A satellite antenna stands on a drone's deck on a 17 mm tube, 189 mm long. Your part holds the tube upright and is bonded to it. Take the tube's axis at the deck's top as origin.

Two M4 x 65 cap screws at X ±17.5 pass through your part. They are structural: they also clamp an arm below the deck, and the arm can pull one of them with 660 N. Their thread begins 54.5 mm below the deck's top and is 6 mm deep, and must be filled.

The antenna weighs only 42 g, but it carries the compass, so it must not wobble. A fuel tank's side passes 32 mm from the axis, beyond one of the screws. It is used outdoors, in light rain. 400 a year.

The screws set the flange's thickness. A 65 mm screw has 65 − 54.5 − 6 = 4.5 mm to spare, so the flange is 4 mm and the thread is still filled. It is solid under both heads, because the arm's 660 N passes through it.

In plan the flange is a slot shape, 11 mm wide and 46 mm long, blended into a 25 mm round post. Its end lies 23 mm from the axis and clears the tank.

The post is 30 mm high with a 17.1 mm bore, which leaves 0.05 mm all round for adhesive. The tube goes 26 mm deep, about one and a half diameters, so the bond keeps it upright. The bore stops at the flange, which gives the tube a floor, and its mouth is chamfered to lead the tube in.

It is milled from 6061 from above, faced to height and anodised.

CAD program (CadQuery, mm):

```python
"""Mast foot."""

import cadquery as cq

M4_CLEAR = 4.5
ROOT_BOLT_X = 17.5
MAST_D = 17
MAST_FOOT_D = 25
MAST_FOOT = 30
MAST_FLANGE = 4

flange = (
    cq.Workplane("XY")
    .slot2D(2 * ROOT_BOLT_X + 11, 11)
    .extrude(MAST_FLANGE)
    .union(cq.Workplane("XY").circle(MAST_FOOT_D / 2).extrude(MAST_FLANGE))
    .edges("|Z")
    .filter(lambda e: abs(e.Center().x) < MAST_FOOT_D / 2 and abs(e.Center().y) > 1)
    .fillet(4.5)
    .faces(">Z")
    .workplane(origin=(0, 0, 0))
    .pushPoints([(-ROOT_BOLT_X, 0), (ROOT_BOLT_X, 0)])
    .hole(M4_CLEAR)
)

foot = (
    flange.union(cq.Workplane("XY").circle(MAST_FOOT_D / 2).extrude(MAST_FOOT))
    .faces(">Z")
    .workplane(origin=(0, 0, 0))
    .hole(MAST_D + 0.1, MAST_FOOT - MAST_FLANGE)
    .faces(">Z")
    .edges(cq.selectors.RadiusNthSelector(0))
    .chamfer(0.5)
)

result = foot
```
